Under one arm of a quadcopter, this part is both a landing skid and the mount for a 9 g servo that tilts the camera. With y fore and aft from the craft's middle and heights from the ground, the arm's underside is at 76 mm with 9.94 mm slots at y = ±10; 2 mm side plates have inner faces at y = ±40.5, and their legs end at 14 mm in forks whose roots are at 22 mm, with M3 screws entering at 30 mm. The servo's output is at y = 0, height 50 mm; its 22 × 12 mm case is centred at y = 5.4, with M2 ear holes 27.8 mm apart, and it can stall at 0.15 N m. A landing may put 12 N on one end of the skid, and 500 are needed a year.

Skid, leg brace and servo mount all lie in one upright plane, so one plate routed from 2 mm PA6 sheet does all three jobs.

The skid is about 167 mm long, deepest near the legs, and its ends rise so that a slightly tilted landing meets it close to them. I estimate that an end buckles at 24 N, which needs a test. Knees at 22 mm carry the side plates' forks. T-slots at 30 mm hold the nuts for the foot screws, and two tabs press into the arm.

The servo's case passes through a closed 23.3 × 12.7 mm window, the usual cut-out, which also lets the lead by. At stall each ear screw takes 0.15 / 0.0278 = 5.4 N. The nuts sit too near the case for a socket, so a channel 0.8 mm deep and 4.05 mm wide on the outer face keeps them from turning. Windows in the upright part save mass.

CAD program (CadQuery, mm):

```python
"""Servo cross plate."""

import math
import cadquery as cq

T = 2  # black nylon sheet. Stock runs up to 0.26 over: it is sorted into lots, and each lot is cut with its thickest reading here
PLAY = 0.05  # nut channel's width over the locknut's flats
GRIP = 0.06  # flange nut's flats over its pocket's width
RELIEF = 0.85  # radius of the reliefs in a slot's corners
NOTCH = (1.8, 1)  # relief on each side of a tab's root
LEAD_IN = 0.4
TAB = 10  # 0.06 over the length of the arm's slot: a thumb press between two cut sizes, whatever the sheet's thickness
M3_HOLE, M2_HOLE = 3.2, 2.2
NUT_SEAT, NUT_POCKET, SCREW_SLOT = 3, 4.8, 9.5  # T-slot for an M3 flange nut and an M3 x 10 screw
TILT_Z = 50  # keeps the cradle 18 above the ground as it swings
LOWER_Z = TILT_Z + 26  # leaves room for the cradle's swing
SIDE_Y = 41.5
SIDE_IN = SIDE_Y - T / 2
FOOT_SCREW_Z = 30
SKID_TAIL = [(52, 0, 40), (81, 5, 2), (81, 10.5, 2)]
SKID_NOSE = [(-75, 12, 12), (-83.5, 16, 1.8), (-86.5, 12, 1.8), (-76, 4, 18), (-52, 0, 40)]
STRUT_Y, KNEE_Z, SHOULDER_Z, CROSS_TOP = 47, 22, 38, 18  # the side plate's fork stands on the knee
CROSS_TAB_Y = 10
CROSS_WINDOWS = [[(29, 9, 3), (23, 24, 10), (23, 38.5, 3)], [(21.5, 61, 1.5), (15, 72, 2)]]
SERVO_L = 22
SERVO_HOLES = 27.8
SERVO_AXIS = 5.6  # from the nearer end of the case
SERVO_MID = SERVO_L / 2 - SERVO_AXIS
SERVO_SEAT = (23.3, 12.7)  # the standard cut-out for 9 g servos, which lets the flat lead by
NUT_CHANNEL, NUT_SINK = 33, 0.8  # holds the servo's two locknuts, which stand too near its case for a socket
NUTS = {2: (4, 1.6, 0.6), 3: (5.5, 2.4, 1.6)}  # by thread: across flats, height, and a locknut's collar
FLANGE_D = 8
SIDES = (1, -1)
SERVO_SCREWS = [SERVO_MID + s * SERVO_HOLES / 2 for s in SIDES]


def flipped(corners, sx=1, sy=1):
    return [(sx * x, sy * y, r) for x, y, r in corners]


def both_x(half):
    """The half outline and its mirror image in x."""
    return half + [c for c in flipped(half, sx=-1)[::-1] if c[0]]


def tab_up(x, y, length, height, tip=LEAD_IN):
    """The corners of a tab and its two reliefs on a level edge, toward +x."""
    root = y - math.copysign(NOTCH[1], height)
    half = [(length / 2, y + height, tip), (length / 2, root, RELIEF), (length / 2 + NOTCH[0], root, RELIEF), (length / 2 + NOTCH[0], y, 0)]
    return [(x + u, v, r) for u, v, r in flipped(half, sx=-1)[::-1] + half]


def profile(corners):
    """A closed outline through the corners, each rounded by its radius."""
    points = [cq.Vector(x, y) for x, y, _ in corners]
    outline = cq.Workplane("XY")
    for i, (*_, r) in enumerate(corners):
        corner = points[i]
        back = (points[i - 1] - corner).normalized()
        ahead = (points[(i + 1) % len(points)] - corner).normalized()
        angle = back.getAngle(ahead) / 2
        start = corner + back * (r / math.tan(angle))
        outline = outline.lineTo(start.x, start.y) if i else outline.moveTo(start.x, start.y)
        if r:
            middle = corner + (back + ahead).normalized() * (r / math.sin(angle) - r)
            end = corner + ahead * (r / math.tan(angle))
            outline = outline.threePointArc((middle.x, middle.y), (end.x, end.y))
    return outline.close()


def rounded_block(x, y, length, width):
    """A block as thick as the sheet, with a relief's radius in its corners."""
    return cq.Workplane("XY", origin=(x, y, 0)).rect(length, width).extrude(T).edges("|Z").fillet(RELIEF)


def t_slot():
    """From an edge at y = 0 toward +y: the screw's way, the flange's seat, and a pocket that grips the nut across its flats."""
    return (
        cq.Workplane("XY")
        .slot2D(2 * SCREW_SLOT, M3_HOLE, 90)
        .extrude(T)
        .union(cq.Workplane("XY", origin=(0, NUT_SEAT + NOTCH[0] / 2, 0)).slot2D(FLANGE_D + NOTCH[0], NOTCH[0]).extrude(T))
        .union(rounded_block(0, NUT_SEAT + NUT_POCKET / 2, NUTS[3][0] - GRIP, NUT_POCKET))
    )


def cross_plate():
    """The plate before the servo's cuts: skid, knees, tabs, T-slots and windows; x is the craft's y, and y is the height above the ground."""
    knee = [(SIDE_IN, KNEE_Z + NOTCH[0], 0), (SIDE_IN - NOTCH[1], KNEE_Z + NOTCH[0], RELIEF), (SIDE_IN - NOTCH[1], KNEE_Z, RELIEF), (STRUT_Y, KNEE_Z, 10)]
    half = [*tab_up(CROSS_TAB_Y, LOWER_Z, TAB, T), (CROSS_TOP, LOWER_Z, 1), (SIDE_IN, SHOULDER_Z, 6), *knee]
    body = profile(half + SKID_TAIL[::-1] + SKID_NOSE[::-1] + flipped(half, sx=-1)[::-1]).extrude(T)
    for window in CROSS_WINDOWS:
        body = body.cut(profile(both_x(window)).extrude(T))
    for s in SIDES:
        body = body.cut(t_slot().rotate((0, 0, 0), (0, 0, 1), s * 90).translate((s * SIDE_IN, FOOT_SCREW_Z, 0)))
    return body


def servo_seat():
    """Window and screw holes for a 9 g micro servo, about its output."""
    screws = cq.Workplane("XY").pushPoints([(y, 0) for y in SERVO_SCREWS]).circle(M2_HOLE / 2).extrude(T)
    return rounded_block(SERVO_MID, 0, *SERVO_SEAT).union(screws)


def nut_channel():
    """Runs across the servo's seat, and keeps a locknut at each end from turning."""
    return rounded_block(SERVO_MID, TILT_Z, NUT_CHANNEL, NUTS[2][0] + PLAY)


result = (
    cross_plate()
    .cut(servo_seat().translate((0, TILT_Z, 0)))
    .cut(nut_channel().translate((0, 0, T - NUT_SINK)))
)
```
